This arm carries the upper end of a swivelling wire tool out from a machine slide. Measure along it from the first slide thread, outwards from the slide face, and down from the top of the cross plate.

- Slide: three M8 threads at 0, 60 and 120 mm, 15 mm down.
- Cross plate, 20 mm thick: one face stops the arm's end at 415 mm, another lies 40 mm out. Two M6 screws enter the arm's end 10 and 30 mm out, 10 mm down. The plate has an M6 thread facing the slide at 385 mm, 10 mm down.
- M4 threads on the side away from the slide: a bracket at 138 and 150 mm, 13 mm down; cable clips at 235 and 335 mm, 8 mm down.
- M4 threads on top for the customer's clips: 5, 105, 205 and 305 mm, 20 mm out.
- Load: 61 N down, 90 N level and away from the slide, and 34.4 N·m, all at a vertical axis 405 mm along and 214 mm out.
- 60 a year, indoors.

The arm is a cantilever with light loads, so stiffness and true faces matter more than strength. I mill it from 6061-T6 flat bar and anodise it.

It is 40 mm wide to fill the space between slide and plate, and 430 mm long, starting 15 mm before the first M8 hole. The outer part is 20 mm thick, flush with the plate. The first 200 mm is 30 mm thick, which puts the Ø9 slide holes in mid-thickness with 10.5 mm of metal on each side. An R10 cove joins the two thicknesses without a sharp corner.

Where the thin part begins, the weight bends it with 61 × 210 / 2,667 = 4.8 MPa, and the level pull and the torque add (90 × 210 + 34,400) / 5,333 = 10 MPa. The weight hangs 194 mm out from the arm's middle and also twists it, with 61 × 194 / (0.246 × 40 × 20²) = 3 MPa.

The M6 corner screw is sunk 16 mm, so its head stays below the slide-side face. The outer back corner is rounded to R4.

The part in FreeCAD (millimetres):

```python
"""Upper arm."""

import math

import FreeCAD as App
import Part
from FreeCAD import Vector

NX = Vector(-1, 0, 0)
PY = Vector(0, 1, 0)
NY = Vector(0, -1, 0)
NZ = Vector(0, 0, -1)
PITCH = {2: 0.4, 3: 0.5, 4: 0.7, 5: 0.8, 6: 1}  # ISO coarse threads
CLEAR = {2: 2.4, 3: 3.4, 4: 4.5, 5: 5.5, 6: 6.6, 8: 9}  # ISO 273 medium
HEAD_ROOM = {3: 6, 4: 7.5, 5: 9, 6: 10.5}  # counterbores for ISO 4762


def tapped(into, at, m, length):
    core = round(m - PITCH[m], 2)
    depth = round(length + 3 * PITCH[m], 1)
    return [Part.makeCylinder(d / 2, h, Vector(*p), into)
            for p in at for d, h in ((m, length), (core, depth))]


def clearance(into, at, m, depth, sunk=0):
    holes = [Part.makeCylinder(CLEAR[m] / 2, depth, Vector(*p), into) for p in at]
    if sunk:
        holes += [Part.makeCylinder(HEAD_ROOM[m] / 2, sunk, Vector(*p), into) for p in at]
    return holes


PLATE_T = 20
ARM_L, ARM_W, ARM_ROOT_T, ARM_ROOT_L = 430, 40, 30, 200
COVE_R = ARM_ROOT_T - PLATE_T
ARM_CORNER_R = 4
ARM_EDGE = 0.4  # breaks the edges across an arm's root and step
HOST_X = (15, 75, 135)  # M8 screws of the host's slide, which bears on the arms' front faces
CORNER_X, CORNER_Y = 400, (10, 30)
SPARE_X = (20, 120, 220, 320)
CLIP_X, CLIP_EDGE = (250, 350), 8
BRACKET_X, BRACKET_DROP, BRACKET_SCREWS = 140, 13, (13, 25)

# Origin: root, front face, outer face.
UPPER_ARM_HOLES = {
    "host": clearance(PY, [(x, 0, -ARM_ROOT_T / 2) for x in HOST_X], 8, ARM_W),
    "corner": clearance(PY, [(CORNER_X, 0, -PLATE_T / 2)], 6, ARM_W, sunk=16),
    "end": tapped(NX, [(ARM_L, y, -PLATE_T / 2) for y in CORNER_Y], 6, 14),
    "bracket": tapped(NY, [(BRACKET_X + x, ARM_W, -BRACKET_DROP) for x in BRACKET_SCREWS], 4, 8),
    "clips": tapped(NY, [(x, ARM_W, -CLIP_EDGE) for x in CLIP_X], 4, 8),
    "spare": tapped(NZ, [(x, ARM_W / 2, 0) for x in SPARE_X], 4, 6),
}

cove_start = Vector(ARM_ROOT_L + COVE_R, 0, -PLATE_T)
cove_mid = Vector(ARM_ROOT_L + COVE_R - COVE_R * math.sqrt(0.5), 0, -ARM_ROOT_T + COVE_R * math.sqrt(0.5))
cove_end = Vector(ARM_ROOT_L, 0, -ARM_ROOT_T)
outline = Part.makePolygon([cove_end, Vector(0, 0, -ARM_ROOT_T), Vector(0, 0, 0), Vector(ARM_L, 0, 0),
                            Vector(ARM_L, 0, -PLATE_T), cove_start])
cove = Part.Arc(cove_start, cove_mid, cove_end).toShape()
part = Part.Face(Part.Wire(outline.Edges + [cove])).extrude(PY * ARM_W)

root_and_step = [e for e in part.Edges
                 if abs(e.Length - ARM_W) < 0.01 and e.CenterOfMass.x < ARM_ROOT_L + COVE_R / 2]
part = part.makeChamfer(ARM_EDGE, root_and_step)
corner = [e for e in part.Edges
          if e.CenterOfMass.x > ARM_L - 0.01 and e.CenterOfMass.y > ARM_W - 0.01]
part = part.makeFillet(ARM_CORNER_R, corner)

for holes in UPPER_ARM_HOLES.values():
    for hole in holes:
        part = part.cut(hole)

result = part.removeSplitter()
Part.show(result)
```
